The output shaft of a servo takes 0.64 N m from a gear to an arm, with 64 N of side load at the arm. In heights from the case's bottom, it turns a potentiometer's rotor between 5.4 and 8.1 mm (bore 1.82 mm, flat 0.56 mm from the axis, no play allowed), runs in ball bearings of 2.5 mm bore from 8.3 to 10.8 and 4 mm bore from 17.35 to 19.35, and carries a pressed gear of 3 mm bore from 11 to 14.9 that fits one way only. A wheel passes 1.64 mm from its axis between 15.1 and 17.05. Above the deck at 20 mm, whose hole is 6.2 mm, it takes standard arms: 25 teeth, 5.9 mm across, M2.5 screw. Gear and upper bearing go on from below; we make 30,000 a year.

The gear and the upper bearing go on from below, so the diameters step down from the spline: 6 mm collar, 4 mm journal, 3.025 mm neck, 2.5 mm journal and 1.8 mm stub. The 4.8 mm shoulder over the upper journal locates that bearing.

The passing wheel limits the neck, with 0.125 mm between them. Torsion in its round part is 16 x 640 / (π x 3.025³) = 118 MPa, modest for hardened 420 stainless.

The spline and the two flats would be slow to cut, so the blank is moulded from powder. The arm's thread is tapped on the lathe, the shaft is hardened, and the neck and both journals are ground. The neck is 0.025 mm larger than the gear's bore.

The stub measures 1.5 mm across its flat and the rotor 1.47, so the nominal fit is 0.03 mm tight and takes up the play. The stub stays as sintered, so its diameter and its flat's place must each be held within 0.02 mm either way: at the least it then measures 0.89 + 0.58 = 1.47 mm, still without play in a nominal rotor. The neck's flat faces the same way and keys the gear. The spline stands 4 mm above the deck, chamfered at its crown to lead the arm on.

The model, in build123d:

```python
"""Output shaft."""

import math
from collections import namedtuple
from build123d import *

DECK_Z = 20
LEAD_IN = 0.3
CLEAR = 0.2  # how far the neck's flat runs on above the gear
SPLINE_TEETH, SPLINE_D, SPLINE_ROOT_D, SPLINE_LAND = 25, 5.9, 5.3, 0.14
SPLINE_TOP_Z, SPLINE_CHAMFER, SPLINE_RUN_OUT = 24, (0.35, 0.5), 0.2  # the grooves end in short ramps on the collar
COLLAR_D = 6
COLLAR_Z = 19.55
ARM_THREAD_D = 2.5
ARM_SINK_D = 3.7
ARM_THREAD_DEEP, ARM_DRILL_D, ARM_DRILL_DEEP = 4, 2.05, 5.2
HUB_BORE_D, HUB_PRESS = 3, 0.025  # the output gear is pressed on the shaft's neck, both ground
KEY_FLAT = 1.3
JOURNAL_PLAY = 0.004
STUB_D, STUB_END_Z, STUB_FLAT = 1.8, 5.7, 0.6  # the flat, this far from the axis, sits tight in the potentiometer's rotor
Bearing = namedtuple("Bearing", "bore inner outside wide z")
UPPER_BEARING = Bearing(4, 4.8, 7, 2, 17.35)  # MR74
LOWER_BEARING = Bearing(2.5, 3.8, 7, 2.5, 8.3)  # 692X
Mesh = namedtuple("Mesh", "module pinion wheel z face backlash")
MESHES = (
    Mesh(0.15, 10, 26, 14.35, 0.55, 0.025),
    Mesh(0.15, 9, 31, 16.1, 0.8, 0.025),
    Mesh(0.15, 10, 45, 17.35, 1.4, 0.025),
    Mesh(0.25, 10, 30, 15.1, 1.95, 0.025),
    Mesh(0.3, 11, 26, 11, 3.9, 0.015),
)
DOWN = (Align.CENTER, Align.CENTER, Align.MAX)
SHOULDER_Z = UPPER_BEARING.z + UPPER_BEARING.wide
JOURNALS = [bearing.bore - JOURNAL_PLAY for bearing in (UPPER_BEARING, LOWER_BEARING)]
NECK_D = HUB_BORE_D + HUB_PRESS


def polar(radius, degrees, origin=(0, 0)):
    return (origin[0] + radius * math.cos(math.radians(degrees)), origin[1] + radius * math.sin(math.radians(degrees)))


def level(z):
    return Plane.XY.offset(z)


def spline_sketch():
    pitch = 360 / SPLINE_TEETH
    land = math.degrees(SPLINE_LAND / SPLINE_D)
    corners = ((SPLINE_D / 2, -land), (SPLINE_D / 2, land), (SPLINE_ROOT_D / 2, pitch / 2 - land), (SPLINE_ROOT_D / 2, pitch / 2 + land))
    with BuildSketch(mode=Mode.PRIVATE) as sketch:
        Polygon(*[polar(r, tooth * pitch + a) for tooth in range(SPLINE_TEETH) for r, a in corners], align=None)
    return sketch.sketch


def output_shaft_blank(stock=0):
    """The shaft before its arm thread, with that much stock on the neck and both journals. Its z is the servo's."""
    crown = SPLINE_D / 2 - SPLINE_CHAMFER[0]
    upper, lower, neck = (d / 2 + stock for d in (*JOURNALS, NECK_D))
    shoulder, stub, seat_z = UPPER_BEARING.inner / 2, STUB_D / 2, MESHES[4].z
    with BuildPart() as shaft:
        with BuildSketch(level(DECK_Z)):
            add(spline_sketch())
        extrude(amount=SPLINE_TOP_Z - DECK_Z)
        with Locations((0, 0, SPLINE_TOP_Z)):
            Cone(crown + SPLINE_D * SPLINE_CHAMFER[0] / SPLINE_CHAMFER[1], crown, SPLINE_D, align=DOWN, mode=Mode.INTERSECT)
        # From below: the stub that turns the potentiometer, lower journal, neck, upper journal, shoulder, collar and the grooves' run-out
        with BuildSketch(Plane.XZ):
            Polygon((0, STUB_END_Z), (stub - LEAD_IN, STUB_END_Z), (stub, STUB_END_Z + LEAD_IN), (stub, LOWER_BEARING.z),
                    (lower - LEAD_IN, LOWER_BEARING.z), (lower, LOWER_BEARING.z + LEAD_IN), (lower, seat_z), (neck, seat_z + LEAD_IN), (neck, UPPER_BEARING.z),
                    (upper - LEAD_IN, UPPER_BEARING.z), (upper, UPPER_BEARING.z + LEAD_IN), (upper, SHOULDER_Z),
                    (shoulder, SHOULDER_Z), (shoulder, COLLAR_Z), (COLLAR_D / 2, COLLAR_Z), (COLLAR_D / 2, DECK_Z),
                    (crown, DECK_Z + SPLINE_RUN_OUT), (0, DECK_Z + SPLINE_RUN_OUT), align=None)
        revolve(axis=Axis.Z)
        # Flats for the output gear and the potentiometer, which face the same way
        with Locations((KEY_FLAT, 0, seat_z)):
            Box(NECK_D, NECK_D, MESHES[4].face + CLEAR, align=(Align.MIN, Align.CENTER, Align.MIN), mode=Mode.SUBTRACT)
        with BuildSketch(Plane.XZ):
            Polygon((STUB_FLAT - LEAD_IN, STUB_END_Z), (STUB_D, STUB_END_Z), (STUB_D, LOWER_BEARING.z), (STUB_FLAT, LOWER_BEARING.z), (STUB_FLAT, STUB_END_Z + LEAD_IN), align=None)
        extrude(amount=STUB_D, both=True, mode=Mode.SUBTRACT)
    return shaft.part


with BuildPart() as shaft:
    add(output_shaft_blank())
    with Locations((0, 0, SPLINE_TOP_Z)):
        CounterSinkHole(ARM_THREAD_D / 2, ARM_SINK_D / 2, ARM_THREAD_DEEP, 90)
        Hole(ARM_DRILL_D / 2, ARM_DRILL_DEEP)

result = shaft.part
```
